A model helicopter needs a fin at its tail. It steadies the machine in forward flight and touches the ground before the tail rotor does.

- Datum: the tail shaft's axis, 226 mm above the ground; x runs rearward, y up.
- The fin lies flat against the tail case, on the side away from the rotor. Four M3 case bolts pass through it at x = -57 and -37, y = ±16.
- A fifth bolt at x = 17, y = 0 has a 5.5 mm head that must stay free.
- The tail rotor sweeps a radius of 132 mm.
- It hangs at the end of a long boom, so every gram counts.
- It is used outdoors, in damp, and takes knocks on landing.
- 1,000 a year.

The fin has to reach lower than the rotor's 132 mm, yet weigh little so far from the balance point. I rout it from 1.5 mm phenolic laminate, which is flat, stiff and little affected by damp, and needs no tool of its own.

The lower tip ends 151 mm below the shaft, so it meets level ground 19 mm before the rotor would. It is also swept to the rear, where a tail-low landing touches first. The whole fin is about 225 mm tall.

Four windows take out material and leave a rim with cross-webs. The area round the four 3.2 mm bolt holes stays solid, because the landing knock enters the case there. The rear edge passes ahead of the shaft's axis at mid-height, which leaves the fifth bolt's head free. Corners are rounded to 2 mm outside and 1.6 mm in the windows, to suit the cutter and avoid cracks.

CAD program (CadQuery, mm):

```python
"""Vertical fin."""

import cadquery as cq

SIDES = (1, -1)
M3_CLEAR = 3.2
FIN_T = 1.5
CLAMP_BOLT = 16
CASE_BOLTS = [(x, v * CLAMP_BOLT) for x in (-57, -37) for v in SIDES] + [(17, 0)]
FIN_OUTLINE = [(-87, 3), (-80, 18), (-60, 35), (-38, 52), (-20, 65), (-3, 71), (26, 74), (7, 38), (-4, 6), (-3, -28),
               (11, -82), (42, -152), (13, -145), (-26, -97), (-60, -42)]
FIN_WINDOWS = [[(-59, -24), (-13, -24), (0, -73), (-31, -72), (-52, -39)], [(-25, -82), (3, -83), (27, -140), (16, -137)],
               [(-24, 50), (-15, 58), (12, 66), (-3, 37), (-14, 21)], [(-66, 22), (-40, 42), (-35, 36), (-49, 22)]]


def rounded_plate(points, radius):
    return cq.Workplane("XY").polyline(points).close().extrude(FIN_T).edges("|Z").fillet(radius)


piece = rounded_plate(FIN_OUTLINE, 2)
for window in FIN_WINDOWS:
    piece = piece.cut(rounded_plate(window, 1.6))

result = piece.pushPoints(CASE_BOLTS[:4]).circle(M3_CLEAR / 2).cutBlind(FIN_T)
```
